- Runs along the side of a roller deck, between a sheet cover above and a skirt below. It carries the cover and shows as a bright line.
- Datum: the outer face of the deck's side beam, 1360 mm long, and its middle.
- Beam: 4 mm thick, with clearance holes for M4 screws from behind, 4 mm below the cover's underside, 260 and 610 mm either side of the middle.
- Cover: stands on the strip, with its face 22 mm out. M4 screws come up from below, 9.5 mm out, 160 and 480 mm either side.
- Height between cover and skirt: 8.5 mm.
- A sprocket hub, 43 mm in diameter, turns at the middle of one side. Its axis lies 24.5 mm below the strip's mid-height and can be set 2 mm up or down. It reaches 12 mm out.
- Hands and trolleys touch it.
- 160 a year; one part for both sides.

It is a solid bar, because it must take threads from behind and screws from below in 8 mm of height. Flat 6063 bar, 22 x 8 mm, is sawn to 1360 mm. Anodising gives the bright face and needs no paint that trolleys would scratch.

The 22 mm width brings its front flush with the cover. The 8 mm height leaves a 0.5 mm seam above the skirt.

Four M4 threads, 10 mm deep, are cut in the back edge, so no screw shows on the front. Four 4.5 mm holes pass the cover's screws from top to bottom.

Set to its highest, the sprocket hub would cut into the bar's lower edge. A notch 30 mm wide and 14 mm deep at the middle clears it by 2 mm, and 8 mm of bar stays in front. Both strips have the notch, since one part has to serve both sides.

Hands touch the bar, and plain sawn bar would meet them with sharp edges. So the long front edges and the edges of both sawn ends are rounded by 1 mm, but for the ends' back edges, which lie on the beam. The rest are deburred, all ahead of anodising.

The part in CadQuery (millimetres):

```python
"""Trim strip."""

import math
import cadquery as cq

PITCH = {3: 0.5, 4: 0.7, 5: 0.8, 6: 1, 8: 1.25, 12: 1.75}  # ISO metric coarse
CORE = {3: 2.5, 4: 3.3, 5: 4.2, 6: 5, 8: 6.8, 12: 10.2}
CLEAR = {3: 3.4, 4: 4.5, 5: 5.5, 6: 6.6, 8: 9}
BEAM_Y = 544
BEAM_T = 4
BEAM_HALF = 680
BEAM_OUT = BEAM_Y + BEAM_T
RAIL_FACE = 570
TRIM_H = 8
TRIM_NOTCH = (30, 14)  # round the motor sprocket's hub
TRIM_ROUND = 1  # hands touch the edges
TRIM_SCREW_XS, TRIM_THREAD, COVER_SCREW_XS, COVER_SCREW_Y = (-610, -260, 260, 610), 10, (-480, -160, 160, 480), 557.5


def blind(diameter, depth, point=140):
    """A drilled hole with its point, from the origin along +Y."""
    tip = diameter / 2 * math.tan(math.radians(90 - point / 2))
    return (
        cq.Workplane("XY")
        .polyline([(0, 0), (diameter / 2, 0), (diameter / 2, depth), (0, depth + tip)])
        .close()
        .revolve(360, (0, 0, 0), (0, 1, 0))
    )


def tapped(size, depth):
    """A blind thread with the drill's run-out, from the origin along +Y."""
    thread = cq.Workplane("XZ").circle(size / 2).extrude(-depth)
    return thread.union(blind(CORE[size], depth + 3 * PITCH[size]))


strip = (
    cq.Workplane("XY")
    .box(2 * BEAM_HALF, RAIL_FACE - BEAM_OUT, TRIM_H, centered=(True, False, True))
    .edges("not <Y")  # all but the four edges on the beam
    .fillet(TRIM_ROUND)
    .cut(cq.Workplane("XY").box(*TRIM_NOTCH, TRIM_H, centered=(True, False, True)))
)

screw_hole = tapped(4, TRIM_THREAD)
for x in TRIM_SCREW_XS:
    strip = strip.cut(screw_hole.translate((x, 0, 0)))

strip = (
    strip.copyWorkplane(cq.Workplane("XY", origin=(0, 0, TRIM_H / 2)))
    .pushPoints([(x, COVER_SCREW_Y - BEAM_OUT) for x in COVER_SCREW_XS])
    .hole(CLEAR[4])
)

result = strip
```
